- A removable cage over a robot's engine carries its fan on four upright posts. This part joins one post to the floor.
- Post: square steel tube, 50 × 50 × 5, standing on the part's top face. Its axis is the datum.
- Floor: level 5 mm steel sheet below, with two 13.5 mm holes for M12 bolts, 48 mm to the front and rear of the axis.
- Gusset: upright 8 mm plate welded under the floor, crosswise, with its middle plane on the axis.
- Control box: at the right rear post its 8 mm base also lies on the floor, from 64 mm ahead of the axis. The box goes in after the cage and comes out before it.
- Nuts go on from under the floor; bolt heads are reached from above.
- Worst load, when the robot hits a kerb: 3.5 kN upward or 5 kN downward along the post.
- The cage is washed and painted as one weldment.
- Yearly need: 80.

The cage has to come off for the engine, so the post gets a bolted plate and is not welded to the floor.

Uplift bends the plate between tube and bolts. Each bolt takes 1.75 kN at 48 - 25 = 23 mm from the tube's face, or 40 N m. A plate 80 mm wide and 10 mm thick sees 40,000 / (80 × 10² / 6) = 30 MPa, so S235 is ample. Downward, the plate carries the tube's walls over the gusset, since the floor is too thin to: half of 5 kN at 25 - 4 = 21 mm from the gusset's face is 53 N m, or 46 MPa in the 68 mm of width that the middle hole leaves there.

At 124 mm long it leaves 7 mm of steel outside each 13.5 mm hole. A length of 128 mm would leave 9 mm, but at the right rear post its front edge would then touch the control box's base, with no gap for paint or for play in the bolt holes. That play is 0.75 mm in the plate and as much in the floor, so the plate can sit 1.5 mm too far forward. The shorter plate has a gap of 2 mm, which still leaves 0.5 mm for paint. The bolt heads stand over 12 mm off the tube, which leaves room for a fillet weld.

A 12 mm hole in the middle vents the tube during welding and drains it after washing. The blank is laser-cut with 8 mm corners, and needs no machining.

The model, in build123d:

```python
"""Cage foot."""

import math
from build123d import *

CLEAR = {3: 3.4, 4: 4.5, 5: 5.5, 6: 6.6, 8: 9, 10: 11, 12: 13.5, 16: 17.5}
FOOT_THICK = 10


def shape(outline, radius=0):
    """A flat face from its corners; a third number rounds that corner."""
    face = Face(Wire.make_polygon([p[:2] for p in outline]))
    for p in outline:
        if r := p[2] if len(p) > 2 else radius:
            face = face.fillet_2d(r, [min(face.vertices(), key=lambda v: math.dist((v.X, v.Y), p[:2]))])
    return face


def box(u0, u1, v0, v1):
    return [(u0, v0), (u1, v0), (u1, v1), (u0, v1)]


def disc(d, centre=(0, 0)):
    return Face(Wire.make_circle(d / 2, Plane(origin=centre)))


def slab(plane, outline, thick, cut=(), radius=0, mode=Mode.ADD):
    """Extrudes an outline, less the faces that lie inside it."""
    face = outline if isinstance(outline, Face) else shape(outline, radius)
    face = Face(face.outer_wire(), [c.outer_wire() for c in cut])
    add(Solid.extrude(plane * face, plane.z_dir * thick), mode=mode)


def drill(places, d, depth, start=-0.5):
    """A hole along the shank of each screw, from start to depth under its head."""
    add([Solid.make_cylinder(d / 2, depth - start, Plane(origin=(0, 0, -depth))).moved(p) for p in places], clean=False, mode=Mode.SUBTRACT)


plane = Plane.XY
outline = box(-62, 62, -40, 40)  # ends 2 mm short of the control box's base
thick = FOOT_THICK
cut = [disc(CLEAR[12], (x, 0)) for x in (-48, 48)] + [disc(12)]
radius = 8
holes = ()

with BuildPart() as plate:
    slab(plane, outline, thick, cut, radius)
    for row in holes:
        drill(*row)

result = plate.part
```
